Common base for a small petrol engine and the pump that it drives through a gear case. It stands on four rubber mounts, 18 mm high, with M6 studs up. Datum is the first mount; the others are at (84, 0), (0, 263) and (258, 263) mm.

The engine's feet sit directly on the base, with M6 threads at (12, 64), (66, 64), (12, 209) and (66, 209). The pump's underside is 33 mm higher and is carried on two spacers with M6 screws from below, at (195.5, 153) and (230.5, 153).

From the pump, leakage drips at y 111.5, between x 178 and 248; it should fall past the base. The tray below ends at x −130 and 346, y −107 and 288. Engine and pump weigh 20 kg together; reckon with 3 g. Fuel, oil and water get on it. 40 a year.

All ten fixings lie in one plane, so a flat laser-cut plate will do, without bends or welds. All holes are 6.6 mm. The screws for engine and pump come from below, where 18 mm of mount height leaves room for their heads.

The plate is an L. The corner under the pump's head is left out, up to y 138 and from x 99 on. The drips at y 111.5 fall clear by 26 mm and land on the tray, so no pool forms on the base.

Thickness comes from the arm under the engine, 127 mm wide. If all 600 N hung in the middle of its 263 mm span, it would bend by 39 N m. Across two holes, 4 mm of plate has a section modulus of 303 mm³, which gives 130 MPa; S235 yields at 235. At 3 mm it would be 231.

Steel is cheap here, and zinc plating covers the cut edges.

The part in build123d (millimetres):

```python
"""Engine bed. The first mount, the brief's datum, is at (-108, 112) here; z = 0 is the top face, on which the engine stands."""

from build123d import *

RIGHT = (1, 0, 0)
AWAY = (0, 1, 0)
UP = (0, 0, 1)
DOWN = (0, 0, -1)
CUT, BOTH = Mode.SUBTRACT, (-1, 1)
CLEAR = {3: 3.4, 4: 4.5, 5: 5.5, 6: 6.6, 8: 9, 10: 11}
MOUNTS = [(-108, 112), (-24, 112), (-108, 375), (150, 375)]
BED_T = 4
PUMP_AT = (105, 323, 200)
BORE_PITCH = 35
CASE_W = 134
SPACERS = [(s * BORE_PITCH / 2, -58) for s in BOTH]
PLATE_T = 6
MODULE = 2
PINION_TEETH = 23
GEAR_TEETH = 49
GEAR_CENTRES = MODULE * (PINION_TEETH + GEAR_TEETH) / 2
GEAR_CASE_L = 40
ENGINE_AT = (PUMP_AT[0] - CASE_W / 2 - PLATE_T - GEAR_CASE_L, PUMP_AT[1] - GEAR_CENTRES, PUMP_AT[2])
ENGINE_FEET = [(x, y) for x in (-88, -34) for y in (-75, 70)]


def facing(at, out):
    """A place whose z axis points along out."""
    return Plane(at, x_dir=AWAY if abs(out[0]) > 0.9 else RIGHT, z_dir=out).location


def outline(corners, plane=Plane.XY):
    """A sketch through corners (u, v) or (u, v, fillet radius)."""
    with BuildSketch(plane) as sketch:
        Polygon(*[c[:2] for c in corners], align=None)
        for u, v, radius in (c for c in corners if len(c) > 2 and c[2]):
            fillet(sketch.vertices().sort_by_distance((u, v, 0))[0], radius)
    return sketch.sketch


def prism(axis, start, end, corners, mode=Mode.ADD):
    """Extrudes an outline along x (corners in y, z), y (in x, z) or z (in x, y)."""
    plane, way = {"x": (Plane.YZ.offset(start), RIGHT), "y": (Plane.XZ.offset(-start), AWAY), "z": (Plane.XY.offset(start), UP)}[axis]
    extrude(outline(corners, plane), end - start, dir=way, mode=mode)


def bosses(points, along, d, length, mode=Mode.ADD):
    with Locations(*[facing(p, along) for p in points]):
        Cylinder(d / 2, length, align=(Align.CENTER, Align.CENTER, Align.MIN), mode=mode)


def holes(points, along, d, depth):
    bosses(points, along, d, depth, CUT)


def flat(points, z=0):
    return [(x, y, z) for x, y in points]


ENGINE_BOLTS = [(ENGINE_AT[0] + x, ENGINE_AT[1] + y) for x, y in ENGINE_FEET]
SPACER_BOLTS = [(PUMP_AT[0] + x, PUMP_AT[1] + y) for x, y in SPACERS]

with BuildPart() as bed:
    prism("z", -BED_T, 0, [(-136, 97, 8), (-9, 97, 8), (-9, 250, 15), (168, 250, 8), (168, 392, 8), (-136, 392, 8)])
    holes(flat(MOUNTS + ENGINE_BOLTS + SPACER_BOLTS), DOWN, CLEAR[6], BED_T)

result = bed.part
```
